Spare weight plates hang on four horns on the frame of a gym machine. Each horn is a steel tube, 41 mm in diameter, that sticks out 248 mm from its flange. A rubber ring takes the first 25 mm. The outer 60 mm is knurled, and a plug with a 41 mm head closes the end.

Your part covers the rest of the steel. Iron plates with a bore of 50 to 51 mm slide over it many times a day, often pushed on askew by someone holding 20 kg in one hand. It has to keep iron from grinding on steel, stay quiet, and neither turn nor walk off the tube. A horn carries up to 1,000 N. Quantity: 1,200 a year.

HDPE is tough and slippery, doesn't rust and takes iron edges without chipping. The sleeve is cut from extruded tube, so it needs no mould.

Its outside is 49 mm, which leaves 1 mm of play in the tightest plate. The bore is 40.9 mm, 0.1 mm under the steel tube. Warmed, the sleeve grows enough to be driven on; as it cools it grips, and the knurl bites into it. No screw or glue is needed.

The length is 223 mm, from the rubber ring to the end of the steel. The wall of about 4 mm is backed by steel all along, so it is only squeezed, not bent.

Both ends have a 2.5 mm chamfer outside. The outer one leads a tilted plate on, and with both ends alike the sleeve can go on either way round.

The part in CadQuery (millimetres):

```python
"""Storage sleeve."""

import cadquery as cq

SLEEVE_D = 49
SLEEVE_BORE = 40.9
STORAGE_L = 223
STORAGE_LEAD_IN = 2.5


def sleeve(d, bore, length):
    return cq.Workplane("XY").circle(d / 2).circle(bore / 2).extrude(length)


# The outer round edges on both end faces
result = (
    sleeve(SLEEVE_D, SLEEVE_BORE, STORAGE_L)
    .edges("%CIRCLE")
    .edges(cq.selectors.RadiusNthSelector(-1))
    .chamfer(STORAGE_LEAD_IN)
)
```
